Two arms of a quadcopter meet end to end on its base plate, and this part closes the clamp over their roots. Coordinates run from the frame's middle, in mm.

- Below: flat arm roots, screwed from underneath.
- M3 screws at (±12.8, 46.5) pass through into standoffs with 6 mm feet, which stand on this part.
- M3 screws at (±23, 35.2) end here, in press nuts with a 6.3 mm flange and a knurled shank 4.2 mm across and 0.9 mm long. Tightening must pull the nuts home.
- Circuit boards up to 40 mm square are centred on the frame's middle, so the part must stay beyond y 22.
- At full thrust each arm levers against the part with about 220 N at its screws.
- 100,000 a year, at low cost and mass.

One plate across both roots ties the two arms together and needs no handed parts. It is routed from 2 mm phenolic laminate. That is more than twice the length of the nut's shank, so the shank never reaches the arm. Whether 2 mm also holds the arms' 220 N is to be tested.

The nuts sit on top with their flanges upward, and screws from below pull them into their seats. The seats are cut to 4.15 mm, 0.05 mm under the shank, and need an accurate finishing pass. The holes for the standoff screws are 3.1 mm, chamfered underneath so that the brace drops over screws already standing.

The outline widens around each nut, down to about y 29, and draws back to y 42 in the middle, well clear of the boards. A slot of 15 × 4.5 mm between the standoffs takes out weight where no screw needs the material.

The model, in FreeCAD:

```python
"""Arm brace."""

import math

import FreeCAD as App
import Part
from FreeCAD import Vector

MID_POST = (12.8, 46.5)
NUT = (23, 35.2)
THIN_T = 2
M3_CLOSE, LEAD_IN = 3.1, 0.3  # the holes for the standoff screws, and the chamfer that leads those screws in
NUT_SEAT = 4.2
GRIP = 0.05
BRACE = [(0, 52.5, 0), (24.2, 52.5, 2), (30.8, 41.5, 1.5), (28.6, 36.5, 5), (28, 29.6, 4.5), (21, 28.4, 4.5), (6, 42, 5), (0, 42, 0)]
BRACE_SLOT_Y, BRACE_SLOT = 47.2, (15, 4.5)  # it lightens the brace


def both(x, y):
    return [(x, y), (-x, y)]


def flipped(corners):
    return [(-x, y, r) for x, y, r in reversed(corners)]


def about_y(half):
    """The whole outline of a half that is mirrored left to right."""
    return [c for c in half if c[0] or c[2]] + flipped([c for c in half if c[0]])


def profile(corners):
    """A face with rounded corners."""
    points = [Vector(x, y, 0) for x, y, r in corners]
    arcs = []
    for i, (x, y, r) in enumerate(corners):
        p = points[i]
        u = (points[i - 1] - p).normalize()
        v = (points[(i + 1) % len(points)] - p).normalize()
        half_angle = u.getAngle(v) / 2
        setback = r / math.tan(half_angle)
        middle = p + (u + v).normalize() * (r / math.sin(half_angle) - r)
        arcs.append((p + u * setback, middle, p + v * setback))
    edges = []
    for i, (start, middle, end) in enumerate(arcs):
        edges.append(Part.Arc(start, middle, end).toShape())
        edges.append(Part.LineSegment(end, arcs[(i + 1) % len(arcs)][0]).toShape())
    return Part.Face(Part.Wire(edges))


def slot(length, width, y):
    """A face with round ends, centred on x = 0."""
    r = width / 2
    x = length / 2 - r
    return Part.Face(Part.Wire([
        Part.LineSegment(Vector(-x, y - r, 0), Vector(x, y - r, 0)).toShape(),
        Part.Arc(Vector(x, y - r, 0), Vector(x + r, y, 0), Vector(x, y + r, 0)).toShape(),
        Part.LineSegment(Vector(x, y + r, 0), Vector(-x, y + r, 0)).toShape(),
        Part.Arc(Vector(-x, y + r, 0), Vector(-x - r, y, 0), Vector(-x, y - r, 0)).toShape(),
    ]))


def mouths(part, d):
    """The rims of the holes of one diameter, on the underside."""
    return [
        e for e in part.Edges
        if isinstance(e.Curve, Part.Circle) and e.isClosed()
        and abs(2 * e.Curve.Radius - d) < 0.01 and abs(e.CenterOfMass.z) < 0.01
    ]


brace = profile(about_y(BRACE)).extrude(Vector(0, 0, THIN_T))
cuts = [slot(*BRACE_SLOT, BRACE_SLOT_Y).extrude(Vector(0, 0, THIN_T))]
cuts += [Part.makeCylinder(M3_CLOSE / 2, THIN_T, Vector(x, y, 0)) for x, y in both(*MID_POST)]
cuts += [Part.makeCylinder((NUT_SEAT - GRIP) / 2, THIN_T, Vector(x, y, 0)) for x, y in both(*NUT)]
for c in cuts:
    brace = brace.cut(c)
brace = brace.makeChamfer(LEAD_IN, mouths(brace, M3_CLOSE))

result = brace
Part.show(result)
```
